Two thermoelectric modules are clamped between a plate at −10 to 100 °C and a heat sink that may reach 80 °C. The space round them must be filled, to keep damp air off the cold plate and limit heat leaking back. Positions in mm from the plate's middle.
- Plate, above: 140 × 92, with a 10 mm wide foam border round its edge.
- Heat sink, below: 116 wide, from y = −56 to 60.
- Modules: 40 × 40 × 4 at (±25, 0); they set the gap. Their 1.7 mm leads leave towards the front.
- M4 clamp screws at (±25, ±31).
- A drain nipple with a 7 mm hexagon hangs from the plate at (−63.5, 23).
- The screws' springs give 2,520 N in all, and the modules need at least 0.5 MPa of it.
- 1,500 a year.

What fills the gap must seal it without stealing the modules' clamping load. They need 0.5 × 2 × 1,600 = 1,600 N, so at most 920 N may go elsewhere. Closed-cell silicone foam is soft enough, takes up no water and stands both temperatures.

The sheet is 6 mm thick and is squeezed to the modules' 4 mm. It is pressed between plate and sink over about 116 × 92 − 2 × 42² = 7,100 mm², so it may push back with 920 / 7,100 = 0.13 MPa. Soft foam squeezed by a third should stay below that, which is to be tested.

Two windows of 42 mm leave 1 mm round each module, so foam is not trapped on its faces. The 8 mm web between them keeps the sheet in one piece. The leads simply press into the foam. Holes of 6 mm clear the screws, and one of 8 mm the nipple.

At 160 × 112 mm the sheet also reaches under the plate's foam border. At the front and rear the sink presses it there and closes the corner. At the left and right the sink ends at x = ±58, so nothing presses the last 22 mm of the sheet: left loose, they would let damp air reach the cold plate. On assembly these two ends are therefore glued to the plate and its border with silicone adhesive, over their whole upper face. The sheet is flat, so a steel-rule die cuts it in one stroke.

CAD program (CadQuery, mm):

```python
"""Gasket."""

import cadquery as cq


def pairs(*places):
    """Each place and its mirror image."""
    return [(side * x, *rest) for x, *rest in places for side in (-1, 1)]


PLATE = (140, 92, 10)
PELTIER = (40, 40, 4)
PELTIER_X = 25
JACKET = 10
GASKET_T = 6
GASKET = PLATE[0] + 2 * JACKET, PLATE[1] + 2 * JACKET  # the ends beyond the sink, at the left and right, are glued to the plate and its border
DRAIN = (-63.5, 23)
NIPPLE = (3, 8, 8)
CLAMP_HOLES = pairs((PELTIER_X, -31), (PELTIER_X, 31))


def grown(size, by):
    return size[0] + 2 * by, size[1] + 2 * by


windows = (
    cq.Workplane("XY")
    .pushPoints(pairs((PELTIER_X, 0)))
    .rect(*grown(PELTIER, 1))
    .extrude(GASKET_T)
    .edges("|Z")
    .fillet(1)
)

gasket = (
    cq.Workplane("XY")
    .rect(*GASKET)
    .extrude(GASKET_T)
    .edges("|Z")
    .fillet(4)
    .cut(windows)
    .faces(">Z")
    .workplane(origin=(0, 0, 0))
    .pushPoints(CLAMP_HOLES)
    .hole(GASKET_T)
    .faces(">Z")
    .workplane(origin=(0, 0, 0))
    .pushPoints([DRAIN])
    .hole(NIPPLE[2])
)

result = gasket
```
